- Stows the wired hand control of a rail cart on the cart's side, within the operator's reach.
- Datum: outer face of the side beam's web; heights are above the rail.
- Two M8 bolts enter the web 297 mm up, 260 mm apart.
- The hand control is 50 x 34 mm and about 250 mm long with its stop button and cable entry. Its buttons stand 7 mm proud. It lies lengthwise, and its coiled lead is stowed above it.
- The deck's edge is 133 mm out from the web; nothing may stick out further. A skirt along that edge comes down to 338 mm, and the control must pass below it.
- It must not slide out as the cart starts, stops or jolts.
- Two flat ends are added later to close it.
- 60 a year.

The control has to go in under the skirt and then stay put. A floor that slopes down towards the web does this: the control slides inward by its own weight and rests against the back.

The piece is a strip of 2 mm DC01, cut by laser and bent twice. The back is flat on the web and reaches up to 320 mm, past the bolts. The floor rises from 103 mm at the web to 209 mm at the front, about 39°. A lip then stands up to 267 mm. That leaves 71 mm below the skirt, enough for the 50 mm control with its buttons.

The front lies 133 mm out, flush with the deck's edge, which gives the most room without sticking out. The length of 321 mm takes the control with space for fingers at its ends.

The bolt holes are 9 mm. The upper rims of back and lip are broken by 0.5 mm, because hands pass over them every time.

CAD program (CadQuery, mm):

```python
"""Holder. x runs out from the web's face, y up and z along the cart. y = 0 lies 15 below the top of the rail, so heights here are 15 more than those above the rail."""

import cadquery as cq

SIDES = (1, -1)
CLEAR = {4: 4.5, 5: 5.5, 6: 6.6, 8: 9, 12: 13.5, 16: 18}  # clearance holes by thread
EDGE_BREAK = 0.5  # at 45 degrees on the cut edges that a hand meets; small plates are tumbled instead
SHEET = 2
SHEET_R = 2
HOLDER_L = 325
HOLDER_D = 133
HOLDER_Z = 118
HOLDER_KNEE = 224
HOLDER_LIP = 282
HOLDER_TOP = 335
HOLDER_BOLT_PITCH = 260
HOLDER_BOLT_Z = 312
HOLDER_PATH = ((0, HOLDER_TOP), (0, HOLDER_Z), (HOLDER_D, HOLDER_KNEE), (HOLDER_D, HOLDER_LIP))


def bent_sheet(path, t, r, half_width):
    """Sheet t thick that lies left of the path, bent to an inside radius r, half_width to each side of XY."""
    points = [cq.Vector(*p) for p in path]
    ways = [(b - a).normalized() for a, b in zip(points, points[1:])]
    lefts = [cq.Vector(-w.y, w.x) for w in ways]
    mitres = [lefts[0], *((a + b) * (1 / (1 + a.dot(b))) for a, b in zip(lefts, lefts[1:])), lefts[-1]]
    other = [p + m * t for p, m in zip(points, mitres)]
    outline = [(p.x, p.y) for p in points + other[::-1]]
    sheet = cq.Workplane("XY").polyline(outline).close().extrude(half_width, both=True)
    for p, q, a, b in zip(points[1:], other[1:], ways, ways[1:]):
        inside, outside = (q, p) if a.cross(b).z > 0 else (p, q)
        sheet = sheet.edges(cq.selectors.NearestToPointSelector(inside.toTuple())).fillet(r)
        sheet = sheet.edges(cq.selectors.NearestToPointSelector(outside.toTuple())).fillet(r + t)
    return sheet


holder = (
    bent_sheet(HOLDER_PATH, SHEET, SHEET_R, HOLDER_L / 2 - SHEET)
    .edges("|Z")
    .filter(lambda e: e.Center().y > HOLDER_LIP - 0.01)
    .chamfer(EDGE_BREAK)  # the rims of back and lip; the sides take the ends' welds
)

bolt_holes = (
    cq.Workplane("YZ")
    .pushPoints([(HOLDER_BOLT_Z, s * HOLDER_BOLT_PITCH / 2) for s in SIDES])
    .circle(CLEAR[8] / 2)
    .extrude(2 * SHEET, both=True)
)

result = holder.cut(bolt_holes)
```
